A camera unit stands high on a patrol robot, and this part is the post under it. The picture must stay steady, and the unit's leads should be out of the rain.

Datum: the post's axis on the top face of a flat steel foot plate.
- A steel top plate has its underside 324.7 mm up. Its studs are 60 mm off the axis. A connector held by screws 20 mm off the axis sits over an opening in the middle.
- A steel sheet that supports the shell is joined to the post 216 mm up; it will be bored to suit.
- Two leads of 5 and 6 mm come down from the connector and leave toward the front, 90 mm up, past a standard 24 mm grommet.
- Load: 21 kg with its mass centre 645 mm up, with sideways jolts of 1 g.
- 150 a year.

A round tube resists bending alike in all directions and encloses the leads, so no separate duct is needed. S235 welds to the three steel plates. The tube is sawn to 324.7 mm and gets one 24 mm hole in front, 90 mm up, for the grommet.

The diameter has to lie between the connector's screws and the studs. At 76 mm outside and 72 mm inside it clears both. A sideways jolt of 206 N at 645 mm makes 133 N m at the foot. With a section modulus of 8,380 mm³ that is 16 MPa, and about 20 MPa beside the hole, so strength is no issue.

Steadiness matters more. The same jolt turns the top by roughly 100 N m × 0.325 m / 66,900 N m² = 0.0005 rad, or 0.03°. The 2 mm wall is enough for that, and still easy to weld.

The part in OpenSCAD (millimetres):

```openscad
/* Pillar. */

$fn = 180;

GAUGE_11 = 3.04;
PLATE_5 = 4.76;
PLATE_10 = 9.53;
CHEEK_TOP = 326;
DECK_TOP = CHEEK_TOP + GAUGE_11;
PILLAR_D = 76;
PILLAR_WALL = 2;
PILLAR_TOP = 668;

// A hole down into the face at z = 0, from start to depth.
module drill(d, depth, start = 0) {
    translate([0, 0, -depth])
        cylinder(d = d, h = depth - start);
}

PILLAR_Z = DECK_TOP + PLATE_5;
PILLAR_L = PILLAR_TOP - PLATE_10 - PILLAR_Z;
PILLAR_PORT = [0, -PILLAR_D / 2, 90];

module pillar() {
    difference() {
        linear_extrude(PILLAR_L)
            difference() {
                circle(d = PILLAR_D);
                circle(r = PILLAR_D / 2 - PILLAR_WALL);
            }
        translate(PILLAR_PORT)
            rotate([90, 0, 0])
                drill(24, 10, -1);
    }
}

pillar();
```
